A 22 kg drone stands on two skids, each carried by two of these legs.

- The leg leans outward 20° from the vertical.
- Its upper end enters a socket with a 20.2 mm bore, 42 mm deep. An M3 bolt crosses it 34 mm from the socket's bottom.
- Its lower end enters a fitting on the skid, also 20.2 mm in bore and 33 mm deep, and is bonded there. A 3 mm pin crosses it 21 mm from that seat. Bolt and pin both run fore and aft.
- The two seats are 307 mm apart. The skid's axis is 13 mm below the lower one.
- Worst case: a 100 mm drop on slippery ground, estimated at 1,000 N straight up at each foot, with no sideways grip. The leg must not stay bent.
- 480 a year, in wet grass and grit.

With no grip from the ground, the lean turns the upward push into bending. It peaks at the socket's mouth, 278 mm up the leg from the skid: 1,000 N x sin 20° x 278 mm = 95 N m.

A 20 x 1 mm tube has a section modulus of 270 mm³, so the stress is about 350 MPa. That rules out 6061, which yields near 240. 7075-T6 yields near 500 and keeps a margin, though the 1,000 N is an estimate and a drop test has to confirm it.

The shape is then simply a length of tube, sawn to 307 mm. It has a 3.1 mm hole for the lower pin and a 3.4 mm hole for the upper bolt, drilled in a jig. Both run fore and aft, on the neutral axis of the sideways bending, so they take little from its strength. Anodising protects it from wet grass.

The part in CadQuery (millimetres):

```python
"""Leg."""

import cadquery as cq

M3_CLEAR = 3.4
PIN_D = 3
GEAR_D = 20
GEAR_WALL = 1
TEE_SHOULDER = 13
TEE_PIN = 34
LEG_TOP = 331
BEAM_T = 5
LEG_SOCKET_L = 48
LEG_SEAT = 42
LEG_BOLT = 8
LEG_MOUTH = LEG_TOP - BEAM_T - LEG_SOCKET_L

LEG_L = LEG_MOUTH + LEG_SEAT - TEE_SHOULDER
LEG_HOLES = [(TEE_PIN - TEE_SHOULDER, PIN_D + 0.1), (LEG_MOUTH + LEG_BOLT - TEE_SHOULDER, M3_CLEAR)]

leg = cq.Workplane("XY").circle(GEAR_D / 2).circle(GEAR_D / 2 - GEAR_WALL).extrude(LEG_L)
for z, size in LEG_HOLES:
    leg = leg.cut(cq.Workplane("XZ").center(0, z).circle(size / 2).extrude(GEAR_D, both=True))

result = leg
```
